The sliding jaw of a self-centring vise carries a replaceable top jaw and is drawn inward by a wedge. Heights are from the vise's underside, y from its middle.

- Body: T-slot with a 51 mm neck and a 63 mm foot, floor at 59.5, underside of lips at 69, ways at 79 out to x = ±50. It ends at y = 74. Grease grooves, 3.2 mm wide, cross the ways from the neck at y = 48.5 and 68.5. In the middle of the floor a rod wiper, 26 mm across, stands 0.5 mm proud, and the jaw slides in over it.
- Wedge: T-head 32 wide and 12 thick on a 16 mm neck. Its pulling face is at y = 24 at height 62 and leans inward 1 in 4 going up. It rises 10.2 mm to release.
- A fixed chip cover, 40 wide, runs over the middle from 90 to 98, with a 56 x 33 mm apron at its centre.
- The top jaw has 1.5 mm, 60 degree serrations and M8 screws at x = ±36, in slots that are open above and let the screws sit from y = 32 to 63.5. It must be resettable outward.
- Up to 9.5 kN acts at height 120. Travel is 2.5 mm, in coolant, with regular greasing.
- The jaws stay 24 mm apart when shut. 300 a year.

The clamping force acts about 49 mm above the wedge's pull, so the jaw tries to tip: 9.5 kN x 49 mm = 466 N·m. The jaw fills the 62 mm from the body's end to the gap. Over two thirds of that length, ways and lips take about 11 kN.

These faces slide under load, so I mill the jaw from 16MnCr5, case-harden it and grind the ways and the slanted slot. The foot runs 0.05 mm under the lips.

The slot leaves the T-head 0.05 mm of play. A 4 mm relief drilled along each of its four roots rounds the corner and gives the wheel a run-out.

Serrations on top carry the side load, so the M8 screws only clamp. Two rows of threads, 38 and 58 mm from the middle, extend the top jaw's settings. They run through to the ways, and the idle pair lies under the top jaw's open slots: left empty, its 8 mm holes would drop chips and coolant onto the ground faces. So I shut each idle thread with an M8 x 10 set screw, 3 mm below the serrations and 3 mm above the ways. It has no seat to tighten against, so medium threadlocker holds it there. When the top jaw's screws change rows, the set screws change places with them, in fresh threadlocker. A trough clears the chip cover by 0.3 mm.

Grease enters at the outer end, through a recessed nipple thread, and drillings lead it to the wedge and to the outer of two pockets on each side of the neck; the grinding wheel's run-outs carry it on to the inner one. Side slots let a lever lift the top jaw off.

The part in CadQuery (millimetres):

```python
"""Master jaw: the front one, which lies on the side of negative y."""

import math
import cadquery as cq

G_PORT = 9.73  # Rp1/8, ISO 7
PITCH = {2.5: 0.45, 3: 0.5, 4: 0.7, 5: 0.8, 6: 1, 8: 1.25, 10: 1.5, G_PORT: 0.907}
CORE = {2.5: 2.05, 3: 2.5, 4: 3.3, 5: 4.2, 6: 5, 8: 6.8, 10: 8.5, G_PORT: 8.8}
RUN_OUT = 2  # pitches of plain drilling under a blind thread
ROOT_R = 0.76  # inside corners of hardened pieces
RUN = 0.05  # running and locating fits
LEAD = 0.5  # lead-in chamfers and broken edges
PLATE_DEPTH = 148
VISE_L = PLATE_DEPTH
WAY_Z = 79
JAW_W = 100
NECK_W, FOOT_W, LIP_Z, FLOOR_Z = 51, 63, 69, 59.5
WEDGE_SLOPE = 1 / 4
HOOK_PLAY = 0.05
HOOK_SIDE_PLAY = 0.25
WEDGE_LOW = 62
WEDGE_W = 32
HOOK_Y, HOOK_T, LIP_GAP = 24, 12, 17.6  # the pulling face at the wedge's foot
ROOT_RELIEF_D, ROOT_RELIEF_X, ROOT_UNDERCUT = 4, 15.25, 0.3  # drillings that round the roots of the jaws' slanted T-slots and of the wedge's hooks, and lie under the ground faces
JAW_GAP, MASTER_Z, FOOT_PLAY, RELIEF_W, RELIEF_H, RUN_OUT_W, RUN_OUT_DEPTH = 24, 95, 0.25, 31, 1, 1.35, 0.4
CHIP_W, CHIP_T, CHIP_Z, CHIP_PLAY = 40, 7.94, 90, 0.3
APRON_W, APRON_L, APRON_R = 56, 33, 3.5  # the cover's middle roofs the T-slot with the jaws open
PRY_Y, PRY_W, PRY_Z, PRY_DEPTH = -42, 8, 92.5, 7  # slots to lever the top jaw off
NIPPLE_Z, NIPPLE_ROOM, NIPPLE_SUNK, NIPPLE_DEPTH, GREASE_WAY, GALLERY_D, GALLERY_Y = 74.5, 16.5, 10, 7, 4, 6, -46
GREASE_POCKETS, GREASE_POCKET_D, GREASE_DEPTH = (GALLERY_Y, -24), 10, 0.5  # on the neck's sides; each goes on as a channel across the lip
SERRATION_PITCH, SERRATION_ANGLE, SERRATION_DEPTH, SERRATION_COUNT = 1.5, 60, 1, 42  # 1.5 x 60, as on chuck jaws: finer than the stroke
MASTER_CREST = MASTER_Z + SERRATION_DEPTH
JAW_SCREW_X = 36
JAW_SCREW_Y = -38
SPARE_SCREW_Y = -58  # M8 x 10 set screws in threadlocker shut the idle row, 3 mm above the ways
TOP_Z = 113
SIDES = (-1, 1)


def block(x, y, z):
    """A box between the limits x, y and z."""
    return cq.Workplane("XY", origin=(sum(x) / 2, sum(y) / 2, sum(z) / 2)).box(
        abs(x[1] - x[0]), abs(y[1] - y[0]), abs(z[1] - z[0])
    )


def about(width, middle=0):
    return middle - width / 2, middle + width / 2


FRONT = -VISE_L / 2
MASTER_ROOTS = [FRONT + SERRATION_PITCH * k for k in range(SERRATION_COUNT)]
ROOT_INSET = (ROOT_RELIEF_D / 2 - ROOT_UNDERCUT) * math.hypot(1, WEDGE_SLOPE)
GREASE_POCKET_Z = LIP_Z - RUN - GREASE_DEPTH + GREASE_POCKET_D / 2


def hook_y(z):
    """Where the wedge's pulling face lies at the height z, for the front jaw."""
    return -HOOK_Y + (z - WEDGE_LOW) * WEDGE_SLOPE


def root_reliefs(z):
    """Where the drillings along the four roots of the front jaw's slanted T-slot pass the height z."""
    return [(i * ROOT_RELIEF_X, hook_y(z) - behind, z) for i in SIDES for behind in (ROOT_INSET, HOOK_T + HOOK_PLAY - ROOT_INSET)]


def serrations(roots, root, crest):
    """Vee grooves along x, between the heights root and crest. They are milled before hardening, and not form-ground"""
    half = SERRATION_DEPTH * math.tan(math.radians(SERRATION_ANGLE / 2))
    grooves = cq.Workplane("YZ")
    for y in roots:
        grooves = grooves.polyline([(y, root), (y + half, crest), (y - half, crest)]).close()
    return grooves.extrude(JAW_W / 2, both=True)


length, low, high = (FRONT, -JAW_GAP / 2), FLOOR_Z + FOOT_PLAY, MASTER_Z
jaw = (
    block(about(JAW_W), length, (WAY_Z, MASTER_Z))
    .union(block(about(NECK_W - RUN), length, (LIP_Z - RUN, WAY_Z)))
    .union(block(about(FOOT_W - 2 * FOOT_PLAY), length, (low, LIP_Z - RUN)))
)
jaw = (
    jaw.faces("|Y")
    .edges()
    .filter(lambda e: low + LEAD < e.Center().z < MASTER_Z - LEAD)
    .chamfer(LEAD)  # leads both ends into the T-slot
)
jaw = jaw.union(block(about(JAW_W), (FRONT + LEAD, MASTER_ROOTS[-1]), (MASTER_Z, MASTER_CREST)))
for i in SIDES:  # run-outs for the grinding wheel
    for z in ((LIP_Z - RUN, LIP_Z - RUN + RUN_OUT_W), (WAY_Z - RUN_OUT_W, WAY_Z)):
        jaw = jaw.cut(block((i * (NECK_W / 2 - RUN_OUT_DEPTH), i * NECK_W / 2), length, z))
jaw = jaw.cut(block(about(RELIEF_W), length, (low, FLOOR_Z + RELIEF_H)))
jaw = jaw.cut(
    block(about(CHIP_W + 2 * CHIP_PLAY), (-VISE_L, VISE_L), (CHIP_Z - CHIP_PLAY, TOP_Z)).edges("|Y").fillet(ROOT_R)
)
jaw = jaw.cut(serrations(MASTER_ROOTS, MASTER_Z, MASTER_CREST))
jaw = jaw.cut(  # room for the cover's apron
    block(
        about(APRON_W + 2 * CHIP_PLAY),
        about(APRON_L + 2 * CHIP_PLAY),
        (CHIP_Z - CHIP_PLAY, CHIP_Z - CHIP_PLAY + CHIP_T),
    )
    .edges("|Z")
    .fillet(APRON_R)
)
jaw = jaw.cut(
    cq.Workplane("XY", origin=(0, 0, PRY_Z))
    .pushPoints([(i * JAW_W / 2, PRY_Y) for i in SIDES])
    .slot2D(2 * PRY_DEPTH, PRY_W)
    .extrude(MASTER_CREST - PRY_Z)
)

# the slanted T-slot that the wedge runs in
back = [(hook_y(high) - HOOK_T - HOOK_PLAY, high), (hook_y(low) - HOOK_T - HOOK_PLAY, low)]
jaw = jaw.cut(
    cq.Workplane("YZ")
    .polyline([*back, (hook_y(low), low), (hook_y(high), high)])
    .close()
    .extrude(WEDGE_W / 2 + HOOK_SIDE_PLAY, both=True)
)
jaw = jaw.cut(
    cq.Workplane("YZ")
    .polyline([*back, (0, low), (0, high)])
    .close()
    .extrude(LIP_GAP / 2, both=True)
)
for point in root_reliefs(high):
    jaw = jaw.cut(
        cq.Workplane(cq.Plane(point, (1, 0, 0), (0, WEDGE_SLOPE, 1)))
        .circle(ROOT_RELIEF_D / 2)
        .extrude(-(high - low + ROOT_RELIEF_D))
    )

# grease
thread_end = NIPPLE_SUNK + NIPPLE_DEPTH
core_end = thread_end + RUN_OUT * PITCH[6]
jaw = jaw.cut(
    cq.Workplane("YZ", origin=(0, FRONT, NIPPLE_Z))
    .polyline(
        [
            (0, 0),
            (0, NIPPLE_ROOM / 2 + LEAD),
            (LEAD, NIPPLE_ROOM / 2),
            (NIPPLE_SUNK, NIPPLE_ROOM / 2),
            (NIPPLE_SUNK, 6 / 2),
            (thread_end, 6 / 2),
            (thread_end, CORE[6] / 2),
            (core_end, CORE[6] / 2),
            (core_end + 0.3 * CORE[6], 0),
        ]
    )
    .close()
    .revolve(360, (0, 0, 0), (1, 0, 0))
)
jaw = jaw.cut(  # to the wedge
    cq.Workplane("XZ", origin=(0, FRONT, NIPPLE_Z))
    .circle(GREASE_WAY / 2)
    .extrude(-(hook_y(NIPPLE_Z) - FRONT))
)
jaw = jaw.cut(  # to the ways
    cq.Workplane("YZ", origin=(0, GALLERY_Y, NIPPLE_Z))
    .circle(GALLERY_D / 2)
    .extrude(NECK_W / 2, both=True)
)
for i in SIDES:
    jaw = jaw.cut(
        cq.Workplane("YZ", origin=(i * FOOT_W / 2, 0, 0))
        .pushPoints([(y, GREASE_POCKET_Z) for y in GREASE_POCKETS])
        .circle(GREASE_POCKET_D / 2)
        .extrude(-i * ((FOOT_W - NECK_W) / 2 + 2 * GREASE_DEPTH))
    )
jaw = jaw.cut(
    cq.Workplane("XY", origin=(0, 0, MASTER_CREST))
    .pushPoints([(i * JAW_SCREW_X, y) for i in SIDES for y in (JAW_SCREW_Y, SPARE_SCREW_Y)])
    .circle(8 / 2)
    .extrude(-(MASTER_CREST - WAY_Z))
)

result = jaw
```
